- Closes the top front of a small delivery vehicle, between windscreen and roof.
- Datum: the top edge of the front wall, 1,400 mm above ground. There the body is 1,090 mm wide, with a slightly bowed front and corners of about 135 mm radius.
- The roof begins 340 mm behind the foremost point. Its section is flat on top, 205 mm above the datum, and falls to each side in a quarter ellipse 245 mm wide. The cap must run into it without a step.
- Inside, a plastic ledge follows the lower edge and a plastic arch follows the roof joint. Both can be shaped to suit.
- Snow, sun, car-wash brushes, -20 °C.
- A gloss black surface. Ten a year.

This is a large, doubly curved skin with little load, wanted ten times a year. An injection mould would never pay, and laminate means hand work on each one. I vacuum-form it from ASA, which stands sunlight and frost, over a single-sided tool, and paint it gloss black.

The roof's quarter ellipse, 245 by 205 mm, is carried round the front corners, so the cap meets the roof's section at the back and the wall's outline below. Plan corners tighten from about 135 mm at the foot to 90 at the crown. The shape only widens downward, so it lifts off the tool without undercuts.

The wall is 4 mm. I add no flanges or bosses: the trimmed edges are plain, and the inside is bonded to the ledge and the arch, which hold it flush. Being plastic too, they shrink much as the cap does.

The lower edge stops 1 mm above the datum and the rear one 0.5 mm short of the joint, which leaves narrow seams for sealant.

CAD program (CadQuery, mm):

```python
"""Nose cap. The origin is on the ground, midway between the front wheels: the datum lies at z = 1400, the nose points to -y, and the roof begins at y = -20."""

from math import cos, radians, sin, sqrt, tan
import cadquery as cq

WHEELBASE = 1400
MID_Y = WHEELBASE / 2
HALF_W, HALF_L, BOW_R, CORNER_R, LEAN = 575, 1090, 3500, 165, 2  # the plan at the belt; the tail mirrors the nose
BELT_Z = 540
EAVE_Z = 1400
ROOF_Z = 1605
SHOULDER_W, CROWN_CORNER_R = 245, 90
WALL = 4
SEAM = 2
NOSE_Y = -20


def inset_at(z):
    return (z - BELT_Z) * tan(radians(LEAN))


FAR = 2000


def plan(z, inset=0, corner=None):
    """The body's outline at height z, inset by so much."""
    inset += inset_at(z)
    w, length, bow = HALF_W - inset, HALF_L - inset, BOW_R - inset
    end = length - bow + sqrt(bow**2 - w**2)
    outline = (
        cq.Workplane("XY")
        .moveTo(-w, MID_Y - end)
        .threePointArc((0, MID_Y - length), (w, MID_Y - end))
        .lineTo(w, MID_Y + end)
        .threePointArc((0, MID_Y + length), (-w, MID_Y + end))
        .close()
        .val()
    )
    return outline.fillet2D(corner or CORNER_R - inset, outline.Vertices())


def dome(inset=0):
    """The solid under roof and nose cap: a quarter ellipse from the eave to the flat crown."""
    eave_corner = CORNER_R - inset_at(EAVE_Z)
    sections = [plan(EAVE_Z - 36, inset).translate(cq.Vector(0, 0, EAVE_Z - 36))]
    for angle in map(radians, range(0, 91, 10)):
        corner = CROWN_CORNER_R + (eave_corner - CROWN_CORNER_R - inset) * cos(angle)
        outline = plan(EAVE_Z, SHOULDER_W - (SHOULDER_W - inset) * cos(angle), corner)
        sections.append(outline.translate(cq.Vector(0, 0, EAVE_Z + (ROOF_Z - EAVE_Z - inset) * sin(angle))))
    return cq.Workplane(obj=cq.Solid.makeLoft(sections))


nose = cq.Workplane("XY", origin=(-FAR, -FAR, EAVE_Z + SEAM / 2)).box(
    2 * FAR, FAR + NOSE_Y - SEAM / 4, FAR, centered=False
)

result = dome().intersect(nose).cut(dome(WALL))
```
